Each of the two columns of a machine bridge bolts down on one of these, 240 a year in all. Take the centre of the top face as datum, x outward. The column's foot is 134 x 206 mm and 15 mm thick, with M10 x 25 screws at x ±49, y ±90 and an 8 mm locating pin at x −58, y 40, fitted once the bridge has been squared. Below, a frame tube supports the part from x = 18 outward, and a cross tube from y = 55.5 to its edge (from y = −55.5 under the other column). Cables rise through it into the hollow column, whose bore spans x −28 to 62 and y ±70. The column presses down with up to 800 N, and the carriage drive at its peak force tips it sideways with 220 N m.

This is the levelled seat between a welded frame and a bolted column, so it needs thickness for threads and for facing after welding. It is laser-cut from S235 plate, which welds to the frame, and is 12 mm thick.

The screws reach 25 − 15 = 10 mm into it. That is one diameter of thread, and the tips stay 2 mm off the tubes below. Tipping puts 220 / (0.098 × 2) = 1,100 N on each screw of a pair, little for M10.

The outline repeats the foot, 134 x 206 mm with 5 mm corners. The cable window is 40 x 100 mm, centred at x = −5. It ends at x = 15 and y = ±50, clear of both tubes and inside the column's bore, and its 10 mm corners are easy on cables.

The 8 mm pin hole goes right through and has a lead-in. It is reamed together with the foot, because its true place is known only when the bridge stands square.

The model, in CadQuery:

```python
"""Column pad."""

import cadquery as cq

LEAD_IN = 0.5
PAD_T = 12
COLUMN_PLATE = (134, 206)
COLUMN_HOLES = [(x, y) for x in (-49, 49) for y in (-90, 90)]
COLUMN_DOWEL = (-58, 40)
DOWEL_D = 8


def column_plate(top, thick, hole):
    """What the pad on the frame and the foot of the bridge share: outline, cable window, screws and dowel."""
    window = (
        cq.Workplane("XY", origin=(-5, 0, top))
        .rect(40, 100)
        .extrude(-thick)
        .edges("|Z")
        .fillet(10)
    )
    return (
        cq.Workplane("XY", origin=(0, 0, top))
        .rect(*COLUMN_PLATE)
        .extrude(-thick)
        .edges("|Z")
        .fillet(5)
        .cut(window)
        .pushPoints(COLUMN_HOLES)
        .hole(hole)
        .pushPoints([COLUMN_DOWEL])
        .cskHole(DOWEL_D, DOWEL_D + 2 * LEAD_IN, 90)
    )


plate = column_plate(0, PAD_T, 10)

result = plate
```
